An indoor wall-mounted distribution board of up to 35 kg needs a shell that forms its back, sides and front rim and hangs on an uneven wall by four anchors. From the centre line, underside and back, it holds four M6 frame studs at x ±155, y 40 and 835, four M5 earth-bar studs at x ±187, y 515.5 and 648.5, and an M5 earth stud in its left side at y 670, z 120; separate end walls, 522 mm wide and 1.5 mm thick, close it flush at y 0 and 915, three hinge leaves lap 13 mm behind the front at x -236.5, and the door shuts at z 155, where a 3 mm lock cam that reaches 36 mm from its axis at x 212, y 457.5 must catch at z 149 to 152. It may weigh 12 kg; 2,000 are made a year, without a dedicated press tool.

Each anchor carries only 35 × 9.81 / 4 = 86 N, so the 12 kg limit sets the sheet. Back, sides, rims and lips are one piece of 1.5 mm DC01 steel: 0.85 m² × 1.5 × 7.85 = 10 kg. In 2 mm it would weigh 13.3 kg.

A turret press notches and pierces the blank and forms its dimples in the same setting, and a brake folds it. It is powder coated after welding, with the earth seats masked.

- Four dimples, 4 mm deep round 9 mm anchor holes, hold the back off the uneven wall.
- Tabs at both ends of the back stand 1.5 mm in, so the end walls weld on flush.
- The 26 mm rims and 19 mm return lips stiffen the open front. The left lip also gives the hinge leaves their 13 mm lap.
- A 110 mm slot through the right lip lets the cam turn in behind the rim, with 7.5 mm of overlap.

CAD program (build123d, mm):

```python
"""Box body. Back, sides, rims and return lips in one sheet; tabs on the back carry the end walls.
Here y runs up from mid-height, 457.5 mm above the underside; x and z run from the centre line and the back."""

from math import acos, atan2, cos, degrees, radians, sin, tan
from build123d import *

SIDES = (-1, 1)
BOX_W, BOX_H, BOX_D = 525, 915, 155
SHEET, BEND_R = 1.5, 1.5
FOLD = SHEET + BEND_R
RIM = 26
LIP = 19
OPENING_X = BOX_W / 2 - RIM
BACK_TAB, RELIEF = 25, 2
TAB_X = OPENING_X - 2 * RELIEF
ANCHOR_X, ANCHOR_Y, ANCHOR_RISE, ANCHOR_D = 226, 410, 10, 9
DIMPLE_D, DIMPLE_H = 20, 4
KEEPER_L, KEEPER_W, KEEPER_D = 110, 4, 8
BOND_BOX_Y = 670
BOND_BOX_Z = 120
UPRIGHT_X = 155
UPRIGHT_Y = 437.5
STUD_PITCH = 795
STUD_D = 6
EARTH_X = 187
EARTH_Y = 582
EARTH_STUD_PITCH = 133
EARTH_THREAD = 5


def polar(r, angle):
    return Vector(r * cos(radians(angle)), r * sin(radians(angle)))


def heading(v):
    return degrees(atan2(v.Y, v.X))


def outline(points, plane=Plane.XY):
    """A sketch inside these corners; a third number is a corner's radius."""
    if sum(a[0] * b[1] - a[1] * b[0] for a, b in zip(points, points[1:] + points[:1])) < 0:
        points = points[::-1]
    corners, edges, ends = [Vector(*p[:2]) for p in points], [], []
    for k, (p, given) in enumerate(zip(corners, points)):
        if len(given) < 3:
            ends.append((p, p))
            continue
        u, v = (corners[k - 1] - p).normalized(), (corners[(k + 1) % len(corners)] - p).normalized()
        r, half = given[2], acos(u.dot(v)) / 2
        ends.append((p + u * (r / tan(half)), p + v * (r / tan(half))))
        edges.append(Edge.make_three_point_arc(ends[-1][0], p + (u + v).normalized() * (r / sin(half) - r), ends[-1][1]))
    edges += [Edge.make_line(a[1], b[0]) for a, b in zip(ends, ends[1:] + ends[:1]) if (a[1] - b[0]).length > 1e-6]
    face = Face(Wire(edges))
    return plane * (face if face.normal_at().Z > 0 else -face)


def oblong(x0, x1, y0, y1, plane=Plane.XY, r=0):
    return outline([(*p, r) if r else p for p in ((x0, y0), (x1, y0), (x1, y1), (x0, y1))], plane)


def disc(x, y, d, plane=Plane.XY):
    return plane * Face(Wire.make_circle(d / 2, Plane((x, y, 0))))


def folded(path, t, r, plane=Plane.XY):
    """The section of a sheet t thick whose middle follows the path, with inside radius r at each bend."""
    points = [Vector(*p) for p in path]
    ways = [heading(b - a) for a, b in zip(points, points[1:])]
    sides = {1: [], -1: []}
    for p, before, after in zip(points, ways[:1] + ways, ways + ways[-1:]):
        bend = (after - before + 180) % 360 - 180
        for side, corners in sides.items():
            q = p + polar(t / 2 / cos(radians(bend / 2)), before + bend / 2 + side * 90)
            corners.append((q.X, q.Y, r if bend * side > 0 else r + t) if abs(bend) > 1e-6 else (q.X, q.Y))
    return outline(sides[-1] + sides[1][::-1], plane)


def both_sides(half):
    """A path or outline from its right half."""
    return [(-p[0], *p[1:]) for p in half[::-1]] + list(half)


def level(z):
    return Plane.XY.offset(z)


def side_at(x):
    return Plane.YZ.offset(x)


ON_BASE = (Align.CENTER, Align.CENTER, Align.MIN)
CUT = Mode.SUBTRACT
MID = SHEET / 2
BODY_PATH = both_sides([(BOX_W / 2 - MID, MID), (BOX_W / 2 - MID, BOX_D - MID), (OPENING_X + MID, BOX_D - MID), (OPENING_X + MID, BOX_D - LIP)])
BACK_PATH = both_sides([(BOX_H / 2 - SHEET - MID, MID), (BOX_H / 2 - SHEET - MID, BACK_TAB)])

with BuildPart() as body:
    extrude(folded(BODY_PATH, SHEET, BEND_R, Plane.XZ), BOX_H / 2, both=True)
    for s in SIDES:
        extrude(oblong(-TAB_X - RELIEF, TAB_X + RELIEF, s * (BOX_H / 2 - 2 * FOLD), s * BOX_H / 2), SHEET, mode=CUT)
    extrude(folded(BACK_PATH, SHEET, BEND_R, Plane.YZ), TAB_X, both=True)
    with Locations((0, ANCHOR_RISE)), GridLocations(2 * ANCHOR_X, 2 * ANCHOR_Y, 2, 2):  # dimples hold the back off the wall
        with Locations((0, 0, -DIMPLE_H)):
            Cone(DIMPLE_D / 2, DIMPLE_D / 2 + DIMPLE_H, DIMPLE_H, align=ON_BASE)
        with Locations((0, 0, SHEET - DIMPLE_H)):
            Cone(DIMPLE_D / 2, DIMPLE_D / 2 + DIMPLE_H, DIMPLE_H, align=ON_BASE, mode=CUT)
        Hole(ANCHOR_D / 2, 2 * DIMPLE_H)
    with Locations((0, UPRIGHT_Y - BOX_H / 2, SHEET)), GridLocations(2 * UPRIGHT_X, STUD_PITCH, 2, 2):
        Hole(STUD_D / 2, SHEET)
    with Locations((0, EARTH_Y - BOX_H / 2, SHEET)), GridLocations(2 * EARTH_X, EARTH_STUD_PITCH, 2, 2):
        Hole(EARTH_THREAD / 2, SHEET)
    extrude(oblong(OPENING_X, OPENING_X + KEEPER_W, -KEEPER_L / 2, KEEPER_L / 2, level(BOX_D)), -KEEPER_D, mode=CUT)  # the lock's cam turns in here
    extrude(disc(BOND_BOX_Y - BOX_H / 2, BOND_BOX_Z, EARTH_THREAD, side_at(-BOX_W / 2)), SHEET, mode=CUT)

result = body.part
```
